Clockwise turns of a hand crank, about 20 of them, must push a breaker truck 200 mm away from its fixed front beam; this is the screw that does it, 3,000 a year. Measured rearward from the beam's rear face, it turns in two bushes of 16 bore with thrust faces at -28 and -1.5, takes a crank piece on its front end with a 5 mm cross pin at -35, and drives a bronze nut 36 long, fixed in the truck, that stands at 15 to 51 when withdrawn and 200 further when in. A stop collar of 16 bore is pinned on at 317 with a 5 mm pin, a guide bush of 16.5 bore in the truck's rear wall, at 364 to 373 when withdrawn, must find the screw's end again on each return, and the screw is put in from the front through the fitted nut; the crank gives up to 25 N m against a stop.

Twenty turns for 200 mm means a lead of 10. I use a trapezoidal thread of 22 with two starts of 5 pitch, since a single start of that pitch would need 40 turns. It is left-handed: the screw stays put, so a clockwise turn then drives the nut away from the operator.

The thread runs from 12 to 257 and covers the nut's whole way from 15 to 251. Its ends are chamfered to below the root, so that the nut starts cleanly. Behind it the tail is 16, thinner than the nut's bore, and passes through the fitted nut. The last 12 taper to 4 across, so that the end finds the guide bush.

The shoulder at -1.4 leaves 0.1 to the rear bush. C45 bar is turned and zinc plated. At an assumed 46 % efficiency the stalled crank gives 2π x 25 / 0.010 x 0.46 = 7.2 kN. At a pin hole about 120 mm² remain, so 60 MPa.

The part in build123d (millimetres):

```python
"""Lead screw. Along z, which runs rearward from 0 at the beam's rear face. The thread is chamfered below its root at both ends, and the screw goes tail first into its nut."""

from math import acos, radians, sin, tan
from build123d import *

SCREW_D = 22
SCREW_LEAD = 10
JOURNAL_D = 16
SCREW_FROM, SCREW_SHOULDER, SCREW_TIP = -41, -1.4, 406
SCREW_PITCH, SCREW_ROOT, SCREW_FLANK, SCREW_PLAY, SCREW_THREAD, SCREW_RELIEF = 5, 16.5, 15, 0.2, (12, 257), 10  # ISO 2904
COLLAR_X = 302
COLLAR_L = 30
SPIGOT_PIN_X = -35


def outline(*corners):
    """A closed outline through corners (u, v), or (u, v, radius) where one is rounded."""
    points, runs = [Vector(*c[:2]) for c in corners], []
    for k, c in enumerate(corners):
        p = points[k]
        if len(c) < 3:
            runs.append((p,))
            continue
        back, on = (points[k - 1] - p).normalized(), (points[(k + 1) % len(points)] - p).normalized()
        half = acos(back.dot(on)) / 2
        leg, rise = c[2] / tan(half), c[2] / sin(half) - c[2]
        runs.append((p + back * leg, p + (back + on).normalized() * rise, p + on * leg))
    if sum(a.cross(b).Z for a, b in zip(points, points[1:] + points[:1])) < 0:
        runs = [run[::-1] for run in runs[::-1]]
    with BuildSketch() as sketch:
        with BuildLine():
            for run, following in zip(runs, runs[1:] + runs[:1]):
                if len(run) == 3:
                    ThreePointArc(*run)
                if (following[0] - run[-1]).length > 1e-6:
                    Line(run[-1], following[0])
        make_face()
    return sketch.sketch


def half_section(*corners):
    """Corners (radius, z) of a round piece."""
    return Plane.XZ * outline(*corners)


def across(z, angle):
    """On a shaft that lies along z: a place whose axis crosses it toward angle."""
    return Pos(0, 0, z) * Rot(0, 0, angle) * Rot(0, 90, 0)


CENTRE_D = 3


def centre_hole(z, way, d=CENTRE_D):
    """Corners of a centre hole of 60 degrees in an end face that looks way along z, from the axis outward."""
    return [(0, z - way * d / 2 / tan(radians(30))), (d / 2, z)]


def thread_gap(r, play=0):
    """Half the width of the gap between two of the lead screw's threads, at radius r."""
    return (SCREW_PITCH / 2 + play) / 2 + (r - SCREW_D / 2 + SCREW_PITCH / 4) * tan(radians(SCREW_FLANK))


def thread_turn(*flank):
    """One left-hand turn of a groove that begins on +x at z = 0; flank: its corners (radius, half width)."""
    with BuildPart() as turn:
        with BuildLine() as way:
            Helix(SCREW_LEAD, SCREW_LEAD, SCREW_D / 2, lefthand=True)
        sweep(half_section(*flank, *[(r, -half) for r, half in flank[::-1]]), way.line, is_frenet=True)
    return turn.part


threaded = True

r, crest, root, (start, end) = JOURNAL_D / 2 - 0.02, SCREW_D / 2, SCREW_ROOT / 2, SCREW_THREAD
neck = root - 0.25
with BuildPart() as screw:
    revolve(Rot(0, 0, 45) * half_section((0, start), (neck, start), (crest, start + crest - neck), (crest, end + r - crest), (r, end), (0, end)), Axis.Z)
    if threaded:
        with Locations(*[(0, 0, z) for z in range(start - SCREW_LEAD, end + SCREW_PITCH, SCREW_PITCH)]):
            add(thread_turn(*[(radius, thread_gap(radius, SCREW_PLAY)) for radius in (root, crest + 0.5)]), mode=Mode.SUBTRACT)
    revolve(half_section(*centre_hole(SCREW_FROM, -1), (r - 1, SCREW_FROM), (r, SCREW_FROM + 1), (r, SCREW_SHOULDER), (crest, SCREW_SHOULDER), (crest, start - SCREW_RELIEF),
                         (neck, start - SCREW_RELIEF), (neck, start), (0, start)), Axis.Z)
    revolve(half_section((0, end), (r, end), (r, SCREW_TIP - 12), (2, SCREW_TIP), *centre_hole(SCREW_TIP, 1, 2)[::-1]), Axis.Z)
    with Locations(across(SPIGOT_PIN_X, 90), across(COLLAR_X + COLLAR_L / 2, 90)):
        Hole(2.5)

result = screw.part
```
